Needed 2,000 times a year, this is the front end of a 100 W servo motor: it centres the motor on its machine, holds the rotor's locating bearing and closes the finned shell, against 0.95 N m of reaction torque. From the mounting face, rearward positive, it meets a 50 mm recess 3.5 deep in front and four M4 threads on an 80 mm circle at the diagonals; a 10 x 26 x 8 bearing from -1.5 to 6.5; a flat steel ring, 41 outside and 22 inside, lying on the bearing's rear face, with four M3 threads on a 34 mm circle at the sides; and at 8 the shell, bored 54, with four M3 screws arriving on a 50 mm circle at the diagonals, their tips at 3.5. Windings begin at 10, and the shaft with its circlip needs a 20 mm passage.

Pockets, a hub and bosses on one plate suit die casting at this volume, in A380. The fits are turned afterwards, from 0.5 mm of stock, and the holes drilled in a jig.

The plate is 65 square and 6 thick, with a 2 mm step up to the shell. Behind the pilot, the pocket leaves a 3.5 mm web.

The bearing seat is 7.8 deep for an 8 mm ring. The ring therefore stands 0.2 proud and the steel ring clamps it, not the hub. The screws for that ring come from the front, with heads sunk in the pilot's face so that the motor still seats.

A 53.97 mm spigot, 2 long, centres the shell. It is split into four arcs, because the long M3 screws pass through its circle. Their bosses rise to 8.5, which gives 5 mm of thread.

CAD program (build123d, mm):

```python
"""Front flange."""

import math
from functools import cache
from build123d import *

PITCH = {2.5: 0.45, 3: 0.5, 4: 0.7, 8: 1.0, 16: 1.5}
CLEAR = {2.5: 2.7, 3: 3.4, 4: 4.5}
LEAD_IN = 0.5
EDGE = 0.3
STOCK = 0.5  # on the machined faces of die castings
DRAFT_OUT, DRAFT_IN, ROOT_R, FOOT_R = 2, 3.5, 0.8, 0.5
DIAGONALS, SIDES = (45, 135, 225, 315), (0, 90, 180, 270)
FLANGE = 65
FLANGE_T, FLANGE_CORNER = 6, 2
PILOT_D, PILOT_L = 50, 3
BOLT_PCD, BOLT_HOLE = 80, 5
CSK = 6.9
STEP, STEP_FLAT, STEP_T = 63, 38, 2
SHELL_BORE = 54
SPIGOT_L, SPIGOT_BORE, SPIGOT_GAP, SPIGOT_PLAY = 2, 48.6, 8, 0.03
TIE_R = 25
TIE_TAP, TIE_DRILL = 6, 6.8
CORNER_R = 2.5
BOSS_R = 3.4
FRONT_BEARING = (10, 26, 8)
FRONT_BEARING_X, FRONT_HUB_D, FRONT_OPENING = -1.5, 32, 22
RETAINER_D = 41
RETAINER_PCD = 34
RETAINER_GAP = 0.2
SHELL_X = FLANGE_T + STEP_T
RETAINER_X = FRONT_BEARING_X + FRONT_BEARING[2]
FRONT_HUB_END = RETAINER_X - RETAINER_GAP


def polar(radius, angle):
    return radius * math.cos(math.radians(angle)), radius * math.sin(math.radians(angle))


def lean(height, angle):
    return height * math.tan(math.radians(angle))


def on_diagonals(radius):
    return [polar(radius, angle) for angle in DIAGONALS]


def on_sides(radius):
    return [polar(radius, angle) for angle in SIDES]


def octagon_points(across, flat):
    a, f = across / 2, flat / 2
    return [(a, -f), (a, f), (f, a), (-f, a), (-a, f), (-a, -f), (-f, -a), (f, -a)]


def octagon(across, flat, z=0, radius=0):
    """A square with cut corners."""
    with BuildSketch(Plane.XY.offset(z)) as sketch:
        Polygon(*octagon_points(across, flat), align=None)
        if radius:
            fillet(sketch.vertices(), radius)
    return sketch.sketch


def section(points, plane=Plane.XZ):
    """Half of a round piece, as (radius, z) corners."""
    with BuildSketch(plane) as sketch:
        Polygon(*points, align=None)
    return sketch.sketch


def turned(outside, inside=None):
    """Half of a turned piece, from (diameter, z) corners outside and inside, both with z rising."""
    inside = inside or [(0, outside[0][1]), (0, outside[-1][1])]
    return section([(d / 2, z) for d, z in [*outside, *reversed(inside)]])


def ring(bore, outside, z0, z1):
    return turned([(outside, z0), (outside, z1)], [(bore, z0), (bore, z1)])


@cache
def blind_thread(d, tapped, drilled):
    """The room of a blind tapped hole, from z = 0 down."""
    core = (d - PITCH[d]) / 2
    with BuildPart() as hole:
        revolve(section([(0, 0), (d / 2, 0), (d / 2, -tapped), (core, -tapped), (core, -drilled), (0, -drilled - lean(core, 31))]))
    return hole.part


def corners(face):
    """The vertices of an outline at which it has a kink."""
    edges = face.outer_wire().edges()
    kinked = []
    for vertex in face.outer_wire().vertices():
        a, b = [e.tangent_at(end) for e in edges for end in (0, 1) if (e.position_at(end) - Vector(vertex)).length < 1e-5]
        if abs(a.dot(b)) < 0.999:
            kinked.append(vertex)
    return kinked


def level_edges(part, z):
    return [edge for edge in part.edges() if all(abs(edge.position_at(t).Z - z) < 1e-4 for t in (0, 0.5, 1))]


def feet(part, z, least, most=FLANGE):
    """The edges at z that run round the axis, between two diameters."""
    return [edge for edge in level_edges(part, z) if edge.geom_type == GeomType.CIRCLE and (edge.arc_center - Vector(0, 0, z)).length < 1e-3 and least < 2 * edge.radius < most]


SPIGOT_D = SHELL_BORE - SPIGOT_PLAY


def spigot_casting(z, way):
    """The four arcs that centre an end piece in the shell, as cast on the face at z; the tie screws pass between them."""
    top, slope = z + way * SPIGOT_L, lean(SPIGOT_L, DRAFT_IN)
    with BuildPart() as spigot:
        revolve(section([(SPIGOT_BORE / 2, z), (SHELL_BORE / 2 + STOCK + slope, z), (SHELL_BORE / 2 + STOCK, top), (SPIGOT_BORE / 2 + slope, top)]))
        with BuildSketch(Plane.XY.offset(top)):
            with PolarLocations(TIE_R, 4, DIAGONALS[0]):
                Rectangle(SPIGOT_GAP, SPIGOT_GAP)
        extrude(amount=-way * (SPIGOT_L + 1), taper=DRAFT_IN, mode=Mode.SUBTRACT)
    return spigot.part


def cored(d, mouth, floor):
    """(diameter, z) of a cored seat, with its stock and draft."""
    return [(d - STOCK - 2 * lean(abs(floor - mouth), DRAFT_OUT), floor), (d - STOCK, mouth)]


FLANGE_CORE = cored(FRONT_OPENING, FRONT_BEARING_X + STOCK, -PILOT_L - STOCK) + cored(FRONT_BEARING[1], FRONT_HUB_END + STOCK, FRONT_BEARING_X + STOCK)


@cache
def front_flange_casting():
    top = SHELL_X + STOCK
    with BuildPart() as casting:
        extrude(octagon(FLANGE, FLANGE - 2 * FLANGE_CORNER, -STOCK), FLANGE_T + STOCK, taper=DRAFT_OUT)
        extrude(octagon(STEP, STEP_FLAT, FLANGE_T, CORNER_R), STEP_T + STOCK, taper=DRAFT_IN)
        revolve(turned([(PILOT_D + 2 * STOCK, -PILOT_L - STOCK), (PILOT_D + 2 * STOCK + 2 * lean(PILOT_L, DRAFT_IN), -STOCK)]))
        with BuildSketch(Plane.XY.offset(top)) as pocket:
            Circle(SPIGOT_BORE / 2 - EDGE)
            with Locations(*on_diagonals(TIE_R)):
                Circle(BOSS_R, mode=Mode.SUBTRACT)
            fillet(corners(pocket.face()), 1.5)
        extrude(amount=-SHELL_X, taper=DRAFT_IN, mode=Mode.SUBTRACT)
        with BuildSketch() as hub:
            Circle(FRONT_HUB_D / 2 + lean(FRONT_HUB_END, DRAFT_OUT))
            with Locations(*on_sides(RETAINER_PCD / 2)):
                Circle(BOSS_R)
            fillet(corners(hub.face()), 1.5)
        extrude(amount=FRONT_HUB_END + STOCK, taper=DRAFT_OUT)
        fillet(level_edges(casting, STOCK), ROOT_R)
        add(spigot_casting(top, 1))
        fillet(feet(casting, -STOCK, PILOT_D) + feet(casting, top, SHELL_BORE), FOOT_R)
        revolve(turned(FLANGE_CORE), mode=Mode.SUBTRACT)
    return casting.part


HUB_FACE_D = RETAINER_D + 0.5
FLANGE_FRONT = [(FRONT_OPENING, -PILOT_L), (PILOT_D - 0.02 - 2 * LEAD_IN, -PILOT_L), (PILOT_D - 0.02, LEAD_IN - PILOT_L), (PILOT_D - 0.02, 0)]
FLANGE_SPIGOT = [(SPIGOT_D, SHELL_X), (SPIGOT_D, SHELL_X + SPIGOT_L - EDGE), (SPIGOT_D - 2 * EDGE, SHELL_X + SPIGOT_L)]
FLANGE_BORE = [(FRONT_OPENING, -PILOT_L), (FRONT_OPENING, FRONT_BEARING_X), (FRONT_BEARING[1], FRONT_BEARING_X), (FRONT_BEARING[1], FRONT_HUB_END - LEAD_IN),
               (FRONT_BEARING[1] + 2 * LEAD_IN, FRONT_HUB_END)]
SWING = 100


def faced(profile, way):
    """What a lathe takes off one side of a casting, beyond a profile that runs from the middle outward."""
    far = profile[0][1] + way * 5
    return section([(d / 2, z) for d, z in [(0, profile[0][1]), *profile, (SWING, profile[-1][1]), (SWING, far), (0, far)]])


with BuildPart() as flange:
    add(front_flange_casting())
    revolve(faced(FLANGE_FRONT[1:], -1), mode=Mode.SUBTRACT)
    revolve(faced(FLANGE_SPIGOT[::-1], 1), mode=Mode.SUBTRACT)
    revolve(turned(FLANGE_BORE), mode=Mode.SUBTRACT)
    revolve(ring(0, HUB_FACE_D, FRONT_HUB_END, FRONT_HUB_END + 1), mode=Mode.SUBTRACT)
    with Locations(Plane.YX.offset(PILOT_L)):
        with Locations(*on_sides(RETAINER_PCD / 2)):
            CounterSinkHole(CLEAR[3] / 2, CSK / 2, counter_sink_angle=90)
    with Locations(*on_diagonals(BOLT_PCD / 2)):
        Hole(BOLT_HOLE / 2)
    with Locations(*[(x, y, SHELL_X + STOCK) for x, y in on_diagonals(TIE_R)]):
        add(blind_thread(3, TIE_TAP, TIE_DRILL), mode=Mode.SUBTRACT)

result = flange.part
```
